The sitter in a massage chair rests on an elastic cloth stretched between two side plates, and this piece holds one edge of it. The plate is 5 mm thick. Its upper edge has three straights, seat, lumbar and back, joined by two bends of 35° that lie about 205 mm apart on the cloth. The cloth is clamped under a strip with 13 M4 screws, in a line 62 mm outward from the plate's inner face: six on the seat, from 37 mm before the front bend at a pitch of 68; two on the lumbar straight, 50 mm either side of its middle; five on the back, from 47 mm after the rear bend at a pitch of 116. A side moulding begins 80 mm outward from the plate's inner face. A 150 kg sitter puts 750 N down on each edge, and the cloth sags 60 mm over its 390 mm span. Left and right are needed, 3,000 a year in all.

With 60 mm of sag in 390 mm, the cloth leaves its edge at a slope of about 0.6, so 750 N down brings roughly 1,200 N inward. The downward part lands where the cloth bends over the inner edge, right above the plate. The inward pull lies in the plane of the sheet, about 94 N a screw.

A flat strip therefore does the job: 3 mm S235, 75 mm wide, laser-cut, bent twice by 35° and welded along the plate's edge. It leaves 5 mm to the side moulding. In 3 mm an M4 thread has four turns, so nuts aren't needed.

I put the 13 holes on both sides of the centre line, 24.5 mm out. One row is always spare, but the same piece then serves left and right. The bends have 3 mm inside radius, so the cloth isn't creased sharply.

The loaded cloth bends over the inner edge by about 31°, and would chafe through on one left square from the laser. Both long edges on the cloth's side are therefore rounded to 2 mm radius; both, because either can be the inner one. The cutter goes once round the flat blank before it is bent, so the ends are rounded too.

The model, in CadQuery:

```python
"""Seat ledge. The origin is the middle of the lumbar straight's underside, 37.5 outward from the plate's inner face; x runs toward the back, z toward the cloth. PLATE_X (the plate's inner face) and LEDGE_SCREW_X count from the chair's middle."""

import math
import cadquery as cq

PLATE_X = 195
SEAT, LUMBAR, BACK = (-12, 560), (23, 612), (58, 560)  # the cloth's upper face on each straight: slope in degrees, distance from one common point above the cloth
CREASE = LUMBAR[0] - SEAT[0]
CLOTH_T = 1
CLOTH_R = 2
EDGE_R = 2  # of the rim on the cloth's side, so that it doesn't chafe the cloth
LEDGE_T, LEDGE_W, LEDGE_FRONT, LEDGE_TOP, LEDGE_SCREW_X = 3, 75, 124, 262, 257
LEDGE_SCREWS = [*((SEAT, along) for along in range(-110, 231, 68)), (LUMBAR, -50), (LUMBAR, 50), *((BACK, along) for along in range(-220, 245, 116))]


def sin(degrees):
    return math.sin(math.radians(degrees))


def cos(degrees):
    return math.cos(math.radians(degrees))


def to_crease(plane, other, under=0):
    """How far along a plane it meets its neighbour."""
    return (other[1] + under - (plane[1] + under) * cos(CREASE)) / sin(other[0] - plane[0])


def underside(plane):
    """The ledge's underside on the seat, lumbar or back plane; its local x runs along the straight."""
    slope, depth = plane[0] - LUMBAR[0], plane[1] + CLOTH_T + LEDGE_T
    return cq.Plane(
        origin=(depth * sin(slope), 0, LUMBAR[1] + CLOTH_T + LEDGE_T - depth * cos(slope)),
        xDir=(cos(slope), 0, sin(slope)),
        normal=(-sin(slope), 0, cos(slope)),
    )


def profile_point(plane, along, height):
    point = underside(plane).toWorldCoords((along, 0, height))
    return point.x, point.z


lower_crease = to_crease(LUMBAR, BACK, CLOTH_T + LEDGE_T)
upper_crease = to_crease(LUMBAR, BACK, CLOTH_T)

ledge = (
    cq.Workplane("XZ")
    .polyline([
        profile_point(SEAT, -LEDGE_FRONT, 0),
        (-lower_crease, 0),
        (lower_crease, 0),
        profile_point(BACK, LEDGE_TOP, 0),
        profile_point(BACK, LEDGE_TOP, LEDGE_T),
        (upper_crease, LEDGE_T),
        (-upper_crease, LEDGE_T),
        profile_point(SEAT, -LEDGE_FRONT, LEDGE_T),
    ])
    .close()
    .extrude(LEDGE_W / 2, both=True)
)

# the bends, inside and outside
ledge = ledge.edges("|Y").filter(lambda e: abs(e.Center().z - LEDGE_T) < 0.01).fillet(CLOTH_R + CLOTH_T)
ledge = ledge.edges("|Y").edges("<Z").fillet(CLOTH_R + CLOTH_T + LEDGE_T)

# the corners of both ends
ledge = ledge.faces("<X or >X").edges("not |Y").fillet(4)

# from the lumbar straight's upper edges it runs on round the whole rim
ledge = ledge.edges("|X").edges(">Z").fillet(EDGE_R)

# Both rows of holes are cut, so that one piece serves left and right.
for plane, along in LEDGE_SCREWS:
    ledge = ledge.cut(
        cq.Workplane(underside(plane))
        .pushPoints([(along, side * (LEDGE_SCREW_X - PLATE_X - LEDGE_W / 2)) for side in (-1, 1)])
        .circle(4 / 2)
        .extrude(2 * LEDGE_T, both=True)
    )

result = ledge
```
